Drones that hover over a grey, powder-coated aluminium deck find their place by light, flat patches that their cameras can see from several metres up. This patch goes on the flat top of a deck panel, within 5 mm of midway between two rows of screws that are 340 mm apart across the deck and have heads 7.6 mm wide; along the deck it has 495 mm before the next patch. It has to stay flat and in place in sun, dew and dust, and each machine carries eight, so 160 a year.

A camera needs an even, bright area with crisp edges, and the patch must not move once its position has been surveyed. Paint on the deck would need masking on every panel. A separate plate can be coated white by itself and bonded on.

It is 5052 aluminium, 1 mm thick, laser-cut and powder-coated. Aluminium won't rust at a chipped edge, and it expands like the aluminium deck below it, so sun doesn't shear the bond. At 1 mm it adds hardly any step, and the flat deck supports it everywhere.

The 210 mm width leaves at least 56 mm to the screw heads on each side, so the panel's screws stay free. Its 300 mm length fits the 495 mm available. Corners have a 2 mm radius so that they don't catch a glove or a cloth. It has no holes, as the adhesive holds it.

The part in CadQuery (millimetres):

```python
"""Long marker."""

import cadquery as cq

MARKER_T, MARKERS = 1, {"large": (520, 400), "square": (280, 280), "small": (190, 190), "long": (210, 300), "shelf": (220, 225)}


def flat_plate(w, h, t, radius=0):
    """A rectangular plate about the origin."""
    plate = cq.Workplane("XY").rect(w, h).extrude(t)
    return plate.edges("|Z").fillet(radius) if radius else plate


result = flat_plate(*MARKERS["long"], MARKER_T, 2)
```
